A fault lamp on a circuit board has to be seen from outside a small actuator's closed case. The case's roof is 1.0 mm thick there, with a plain 1.6 mm hole straight above the lamp, and the board's upper face lies 1.9 mm below the roof's underside. Leave at least 0.9 mm over the board for the lamp. The part carries no load, but the hole must stay closed to dust and splashes (IP54) from −10 to 60 °C, and nothing may stand above the roof. It is fitted from inside by hand, 5,000 times a year.

Clear polycarbonate passes the light and moulds well at this size. The shape is a small mushroom, pushed up from inside.

Its stem is 1.55 mm across, which leaves 0.05 mm in the 1.6 mm hole, and 1.0 mm long, so it ends flush with the roof. A small bevel at the top helps it enter.

The head is 2.6 mm across and overlaps the hole by 0.5 mm all round. That ring takes the glue, which holds the pipe and seals the hole. The head also keeps the pipe from being pulled out through the roof.

At 0.9 mm thick, the head brings the light's entry face to 1.0 mm above the board, just clear of the lamp's space. Its side tapers from 2.6 to 2.5 mm to leave the mould, which parts at the wider rim.

CAD program (CadQuery, mm):

```python
"""Light pipe. Glued into the top cover from inside, which seals its hole"""

import cadquery as cq

ROOF = 29.4
FIT = 0.05  # the stem's diameter is this much less than the hole's
CEILING = 28.4
PIPE_D = 1.6

r, roof = (PIPE_D - FIT) / 2, ROOF - CEILING

pipe = (
    cq.Workplane("XZ")
    .polyline([(0, -0.9), (1.25, -0.9), (1.3, 0), (r, 0), (r, roof - 0.2), (r - 0.1, roof), (0, roof)])
    .close()
    .revolve(360, (0, 0, 0), (0, 1, 0))
)

result = pipe
```
